In each hip of a walking robot a steel pinion reaches well beyond the end of its motor's shaft. Its free tip needs support. Two of these supports are needed a year.

Take the pinion's axis as datum, with "up" away from the hip's roll axis, which lies 30.4 mm below and parallel.

- The tip runs in a flanged bronze bush, 9 mm outside, pressed in; its seat is 2 mm long.
- Two pillars come from the motor's mounting plate, 13 mm either side and 7.5 mm up. Each ends in a 5 mm spigot 1.8 mm long, tapped M3.
- Radial load at the bush: about 100 N.
- Below swings a carrier with a flat top, 34 mm wide and 17 mm above the roll axis. It turns 24 degrees each way and must clear by at least 2 mm.
- A fixed spacer tube, 10 mm outside, runs past parallel to the pinion, 24 mm to one side and 5.6 mm up. The plate mustn't touch it.

What matters is that the bush stands in line with the motor, so three accurate holes in one flat plate do the job. The plate is laser-cut from 2 mm 5052. The 9 mm bush seat and the two 5 mm pillar seats are then reamed in one jig, because a laser-cut edge is too rough for a press fit. The load presses on the bush seat with only 100 / (9 × 2) = 6 MPa.

The plate is 36 mm wide, which leaves 2.5 mm outside the pillar seats and a gap of 1 mm to the spacer tube, so it can't grow wider on that side. Its lower edge is a shallow V with 30-degree slopes. When the carrier leans 24 degrees, its corner comes up beside the middle, and the slope makes room for it. The smallest gap to the carrier, at the V's rounded tip, is 3.2 mm. Between bush and slope there is still 2.9 mm of metal. Corners are rounded to 4 mm.

The model, in CadQuery:

```python
"""Pinion steady. Carries the tip of the roll pinion, whose teeth mesh beyond the end of the motor's shaft; its lower edge stays 3 mm clear of the carrier leaning 24 degrees."""

from math import radians, tan
import cadquery as cq

SHEET = 2
BUSH_D = 9
STEADY_W, STEADY_TOP, STEADY_TIP, STEADY_SLOPE = 36, 12.5, 8.5, 30  # about the roll pinion's axis
STEADY_POSTS = (13, 7.5)
STEADY_SEAT = 5


x, shoulder = STEADY_W / 2, STEADY_W / 2 * tan(radians(STEADY_SLOPE)) - STEADY_TIP
plate = (
    cq.Workplane("XY")
    .polyline([(0, -STEADY_TIP), (x, shoulder), (x, STEADY_TOP), (-x, STEADY_TOP), (-x, shoulder)])
    .close()
    .extrude(SHEET)
    .edges("|Z")
    .fillet(4)
    .faces(">Z")
    .workplane(origin=(0, 0, 0))
    .hole(BUSH_D)
    .pushPoints([(k * STEADY_POSTS[0], STEADY_POSTS[1]) for k in (-1, 1)])
    .hole(STEADY_SEAT)
)

result = plate
```
